- This pin keeps the sliding hollow stem of a vacuum nozzle inside its shank, stops it at rest and keeps it from turning. Datum: the stem's axis, which the pin crosses squarely at mid-length.
- Stem: 3.15 mm outside, 2.2 inside, with a 1.495 mm hole through both thin, hard walls. The pin must stay put by itself.
- Shank: 3.2 mm bore, 6.0 outside. One slot is 1.53 wide and guides the pin; the opposite one is 1.7 wide. Nothing may stand proud of the shank. At full stroke the pin's axis stops 0.4 mm short of a groove round the shank, whose flank falls from 6.0 to 4.6 in diameter over 1.1 mm; both slots run into it.
- Air flows along the stem past the pin; keep at least 1.8 mm² open.
- Load: 15 N along the stem, at worst all on one slot's end.
- Motion: 2 mm strokes, dry, in dusty air with traces of flux.
- Quantity: 10,000 a year.

A plain 1.5 mm pin would fill most of the 2.2 mm passage and leave 0.8 mm² open. So I cut a waist, 0.6 mm in diameter and 1.7 long with 0.5 radii, which leaves 2.1 mm².

With 15 N at the outer end of one land, the waist sees about 12 N·mm, or 570 MPa, which hardened O1 carries.

The lands reach their full 1.5 mm at 1.0 mm from the middle, so they grip both stem walls with 0.005 of interference. Further out, one runs in the guiding slot with 0.03 of play and the other clears the flanks of the wide slot. Leads of 15° on both ends of each land help it into both walls.

At 5.5 mm long, the edges of its ends stay 0.16 inside the 6.0 mm shank at rest. At full stroke they reach over the groove's flank, and only 0.05 is left: that is all the room for errors in length and pressing depth. It is turned from drill rod, hardened, ground centreless and graded to its hole. Both ends are alike, so it can't go in backwards.

The part in build123d (millimetres):

```python
"""Guide pin."""

import math
from build123d import *

PIN_D = 1.5
PIN_L = 5.5
PIN_LEAD = 0.15  # at both ends of both lands
LEAD_ANGLE = 15
WAIST_D = 0.6
WAIST_L = 1.7
WAIST_ROUND = 0.5
PIN_END_D = PIN_D - 2 * PIN_LEAD * math.tan(math.radians(LEAD_ANGLE))

with BuildPart() as pin:
    with BuildSketch(Plane.XZ):
        Polygon((0, 0), (PIN_END_D / 2, 0), (PIN_END_D / 2, WAIST_L / 2),
                (PIN_D / 2, WAIST_L / 2 + PIN_LEAD), (PIN_D / 2, PIN_L / 2 - PIN_LEAD),  # land
                (PIN_END_D / 2, PIN_L / 2), (0, PIN_L / 2), align=None)
        mirror(about=Plane.XZ)
        with Locations((WAIST_D / 2, 0)):
            RectangleRounded(PIN_D, WAIST_L, WAIST_ROUND, align=(Align.MIN, Align.CENTER), mode=Mode.SUBTRACT)
    revolve(axis=Axis.Z)

result = pin.part
```
